- Holds a robot's battery down and sideways while letting it slide out lengthways for a quick change.
- Battery: 250 wide, 68 high, 9.8 kg, edges rounded 5 mm. It rests on the frame's flat floor, which is the datum.
- Two pieces share the battery, 150 mm apart along it: the rear one 40.5 mm behind the battery's middle, the front one 109.5 mm ahead of it.
- The floor has M5 threads for each piece at 140 mm either side of the battery's centreline, 36 mm apart along it.
- Cables cross above, from 84 mm over the floor.
- Sills can throw the battery upward with a net 2 g, about 140 N on the rear piece and 52 N on the front one.
- Dry, dusty rooms; 400 pieces a year.

The battery has to slide, so this is a hoop and not a clamp. Its inside is 252 × 69 mm, which leaves 1 mm at each side and above. The 2 mm inside bends stay clear of the battery's 5 mm edges.

I use 1.9 mm galvanised steel, 60 mm wide. Steel is about three times as stiff as aluminium of the same thickness, which counts over a 252 mm span, and the zinc saves a coating step. With the rear piece's 140 N spread along the top, the moment is 140 × 252 / 8 = 4.4 N m, or 122 MPa even if the legs gave no help, which mild steel bears.

Each foot reaches 23 mm outward and takes two M5 screws, whose heads clear the bend. The top ends 71 mm above the floor, below the cables. Laser cutting and four bends, feet first, finish it.

The model, in FreeCAD:

```python
"""Battery strap. A hoop that the battery slides through."""

import FreeCAD as App
import Part
from FreeCAD import Vector

LIGHT = 1.9
LIGHT_R = 2
BATTERY_W = 250
BATTERY_H = 68
STRAP_W = 60
STRAP_FOOT = 23
STRAP_SCREW_X = 140
STRAP_PITCH = 36
STRAP_PLAY = 1
CLEARANCE = {3: 3.4, 4: 4.5, 5: 5.5, 6: 6.6, 8: 9}
SIDES = (-1, 1)


def grid(pitch, centre=(0, 0)):
    return [(centre[0] + i * pitch[0] / 2, centre[1] + j * pitch[1] / 2) for j in SIDES for i in SIDES]


def prism(points, start, end):
    """Extrudes a flat outline in x and z from one y to another."""
    corners = [Vector(px, start, pz) for px, pz in points]
    face = Part.Face(Part.makePolygon(corners + corners[:1]))
    return face.extrude(Vector(0, end - start, 0))


def edges_at(shape, corners):
    """The edges along y that run through the given corners in x and z."""
    middles = [Vector(px, 0, pz) for px, pz in corners]
    return [e for e in shape.Edges if any((e.CenterOfMass - m).Length < 0.001 for m in middles)]


STRAP_HOLES = grid((2 * STRAP_SCREW_X, STRAP_PITCH))

x, top = BATTERY_W / 2 + STRAP_PLAY, BATTERY_H + STRAP_PLAY

# The section of a bent sheet: one face runs through the corners of line, and the metal lies to its left
line = [(-x - STRAP_FOOT, 0), (-x, 0), (-x, top), (x, top), (x, 0), (x + STRAP_FOOT, 0)]
others = [
    (-x - STRAP_FOOT, LIGHT),
    (-x - LIGHT, LIGHT),
    (-x - LIGHT, top + LIGHT),
    (x + LIGHT, top + LIGHT),
    (x + LIGHT, LIGHT),
    (x + STRAP_FOOT, LIGHT),
]
inner = [others[1], line[2], line[3], others[4]]
outer = [line[1], others[2], others[3], line[4]]

strap = prism(line + others[::-1], -STRAP_W / 2, STRAP_W / 2)
strap = strap.makeFillet(LIGHT_R, edges_at(strap, inner))
strap = strap.makeFillet(LIGHT_R + LIGHT, edges_at(strap, outer))

for hx, hy in STRAP_HOLES:
    strap = strap.cut(Part.makeCylinder(CLEARANCE[5] / 2, LIGHT + 2, Vector(hx, hy, -1)))

result = strap
Part.show(result)
```
